Three couplings on each robot arm need a visible trim ring, 1,800 a year, which also stops a small dowel from working out of an open notch in the collar beneath. The collar's nose is 181 mm in diameter and 10 mm long; the ring lies between a painted 186 mm housing at one end and a rubber band at the other, and should match the housing's diameter. On the band's side, leaning M5 screw heads reach 0.3 mm back over the nose's edge, and the ring sees coolant splash and knocks but carries no joint load.

With no joint load, the ring only has to look clean, cover the notch and survive knocks. I turn it from 6061-T6 and polish it; the metal needs no coating that could chip.

The outside is 186 mm and the width 10 mm, to match the housing and fill the nose. The bore is 181.06 mm, which leaves a thin glue line on the 181 mm nose, so it is bonded and needs no screws of its own. That makes the wall just under 2.5 mm.

Three edges have 0.4 mm chamfers. The inner edge on the band's side gets 1 mm, because the screw heads lean over it: with 0.4 mm there they would just foul the ring, and with 1 mm they clear it by about 0.3.

CAD program (build123d, mm):

```python
"""Large bright ring."""

import math
from types import SimpleNamespace
from build123d import *

SLIP = 0.03  # off the diameter of a fit H7/g6, which is finished to gauge: the couplings' spigots and the encoder's seats
BOND = 0.06  # glue line, on the diameter
GAP = 0.5  # between a housing and what turns in front of it
BUTTON_HEAD = 1.9  # ISO 7380, in diameters
LEAN = 30  # of a coupling's screws, from radial toward the shoulder
FACET, HEAD_PLAY = 0.15, 0.4  # the flat under each of their heads: its depth in the collar's cone, and its room round the head
FLANK_RIM = 0.1  # the flank on which their threads start runs so far past each hole
TIP_GAP = 0.15  # between a spigot's tip and the socket's floor, so that the shoulder bears; the O-ring there is squeezed by a quarter


class Coupling(SimpleNamespace):
    """A spigot in a collar, held by a ring of leaning screws under a band. Their heads bear on flats and their shanks have 0.2 of room or more,
    so half of each screw's pull draws the collar onto the shoulder, wherever the holes fall: 3250, 2050, 2050 and 1150 N in the four sizes
    (at 5.5, 2.8, 2.8 and 1.2 N m), against 1130, 680, 860 and 400 N in the hardest stop. Friction carries twice the hardest torque.
    The threads start on the flank of a groove round the spigot, which is square to them, so that no drill walks.
    They are blind, and the O-ring lies in the spigot's tip, behind every hole. A dowel in an open notch clocks the collar and leaves it free to draw.
    z = 0 is the seam between bright ring and band, the shoulder lies at -ring, and the spigot points to +z."""

    def __init__(c, **sizes):
        super().__init__(**sizes)
        sin, cos = math.sin(math.radians(LEAN)), math.cos(math.radians(LEAN))
        c.collar = c.d - 2 * c.band_t
        c.socket = c.length + TIP_GAP
        c.cone = (c.collar - c.waist) / 2 * cos / sin
        c.head_r = BUTTON_HEAD * c.m / 2
        c.seat = Location(Plane((c.collar / 2 - c.head_r * sin, 0, c.head_r * cos - FACET / sin), (-sin, 0, cos), (cos, 0, sin)))
        c.flat_r, _, c.flat_z = (c.seat * Pos(c.head_r + HEAD_PLAY, 0, 0)).position  # the deep edge of a flat
        c.grip = (c.seat.position.X - c.spigot / 2) / cos
        c.flank = c.m / 2 + FLANK_RIM  # half of its width
        c.mouth = c.grip + (SLIP / 2 + c.flank * sin) / cos  # from a screw's head to the flank
        c.angles = [(k + 0.5) * 360 / c.count for k in range(c.count)]
        c.dowel_r = c.spigot / 2 - 1.5 * c.dowel[0]
        c.dowel_z = -c.ring / 2 - 1  # between shoulder and groove
        c.notch = (c.ring + c.dowel[0]) / 2 + GAP
        c.o_ring = (c.spigot - 9, 2)
        c.throat = c.spigot - 12  # a link's bore behind the socket's floor


LARGE_PORT = Coupling(name="Large", d=186, ring=10, band_t=2.5, spigot=162, length=8, bore=136, groove=1.5, waist=172, m=5, count=20, screw=18, dowel=(5, 12))


def corners(profile):
    """(radius, z) round a turned section that is given as (diameter, z) or (diameter, z, chamfer)."""
    profile = [p for p, following in zip(profile, [*profile[1:], profile[0]]) if p[:2] != following[:2]]  # a step of no height is no corner
    points, out = [Vector(p[0] / 2, p[1]) for p in profile], []
    for n, (point, given) in enumerate(zip(points, profile)):
        beside = (points[n - 1], points[(n + 1) % len(points)])
        out += [point + (other - point).normalized() * given[2] for other in beside] if len(given) > 2 else [point]
    return [(p.X, p.Y) for p in out]


def section(profile):
    with BuildSketch(Plane.XZ) as half:
        with BuildLine():
            Polyline(*corners(profile), close=True)
        make_face()
    return half.sketch


def drill(*sets):
    for holes in sets:
        outline = [(0, 0), (holes.d, 0), (holes.d, -holes.depth), (0, -holes.depth)]
        if "blind" in holes.kind:
            outline[3:] = [(holes.core, -holes.depth), (holes.core, -holes.drilled), (0, -holes.drilled - 0.3 * holes.core)]
        if "step" in holes.kind:
            outline[3] = (0, -holes.depth - 0.3 * holes.core)
        tool = turned([(0, 0.2), (holes.d, 0.2)] + outline[2:])
        with Locations(*holes.places):
            add(tool, mode=Mode.SUBTRACT)


def turned(profile, *holes):
    with BuildPart() as piece:
        revolve(section(profile), Axis.Z)
        drill(*holes)
    return piece.part


def bright_ring_profile(c):
    """It is bonded on the collar's nose; the wide chamfer lets the screw heads pass."""
    return [(c.collar + BOND, -c.ring, 0.4), (c.d, -c.ring, 0.4), (c.d, 0, 0.4), (c.collar + BOND, 0, 1)]


result = turned(bright_ring_profile(LARGE_PORT))
```
